- Pulls a valve's gate and counterplate together, so that the seal travels clear of its seat.
- Datum: port axis and the gate's inner face, valve shut; distances run backward from it.
- Gate post: 8 mm, on the axis. A stop on it at 15 mm takes the spring's pull; the slider's face lies at 13.8 mm.
- Counterplate: the spring passes through a window 82 mm wide and 33 mm high. Its ends push forward on two ledges at 18.5 mm, which reach from 41 to 45.5 mm either side of the axis and are 12 mm high.
- Motion: the plates close by 2.6 mm when released, for 40,000 cycles.
- Force: about 130 N shut, at least 50 N with the plates together.
- Vacuum of 1e-9 mbar, 150 °C bakes, no grease or paint.
- 800 a year.

With only 1.2 mm between slider and stop, a flat leaf fits where a coil would not. It is laser cut from hard 301 strip, 1 mm thick, and needs no forming: it is flat when free and takes the drawn bow of 4.5 mm when fitted. With the plates together 1.9 mm of bow is left, so the pull is still 130 × 1.9/4.5 = 55 N.

The leaf is 88 mm long, so each end overlaps its ledge by about 3 mm. It is 32 mm wide in the middle, which passes the 33 mm window, and tapers to 8 mm at the tips to spread the bending along its length.

The weakest section is across the post's hole, where 23.7 mm of width remains: 65 × 41 × 6/23.7 = 675 MPa, which hard 301 bears. A slot of 50 × 7.5 mm through the hole relieves its edge. The slot is narrower than the 8 mm post, so the 8.3 mm hole still centres the leaf.

The model, in build123d:

```python
"""Leaf spring. Bowed as it sits in the shut valve; free, it is flat.

The origin lies on the port axis, 14 mm behind the gate's inner face; z points backward and y up.
"""

from math import cos, radians, tan
from build123d import *

GATE_POST_D = 8
LEAF_L, LEAF_W, LEAF_MIDDLE, LEAF_TIP, LEAF_T = 88, 32, 12, 8, 1
LEAF_SLOT = (50, 7.5)  # relieves the post's hole; narrower than the post, which still centres the leaf
LEAF_SPAN, LEAF_BOW, LEAF_ANGLE = 82, 4.5, 9.5  # it pulls with 130 N shut, 70 as the seal lifts off, 50 in travel
LEAF_R = (LEAF_SPAN / 2 * tan(radians(LEAF_ANGLE)) - LEAF_BOW) / (1 / cos(radians(LEAF_ANGLE)) - 1)


def leaf_outline(length):
    with BuildSketch() as outline:
        Polygon((0, 0), (length / 2, 0), (length / 2, LEAF_TIP / 2), (LEAF_MIDDLE / 2, LEAF_W / 2), (0, LEAF_W / 2), align=None)
        mirror(about=Plane.YZ)
        mirror(about=Plane.XZ)
        Circle((GATE_POST_D + 0.3) / 2, mode=Mode.SUBTRACT)
        SlotOverall(*LEAF_SLOT, mode=Mode.SUBTRACT)
    return outline.sketch


with BuildPart() as leaf:
    with BuildSketch(Plane.XZ):
        with BuildLine():
            bow = JernArc((0, 0), (1, 0), LEAF_R, LEAF_ANGLE)
            tip = PolarLine(bow @ 1, LEAF_L / 2 - bow.length, LEAF_ANGLE) @ 1
            offset(amount=LEAF_T, side=Side.LEFT)
        make_face()
        mirror(about=Plane.YZ)
    extrude(amount=LEAF_W, both=True)
    extrude(leaf_outline(2 * tip.X), amount=LEAF_W, both=True, mode=Mode.INTERSECT)

result = leaf.part
```
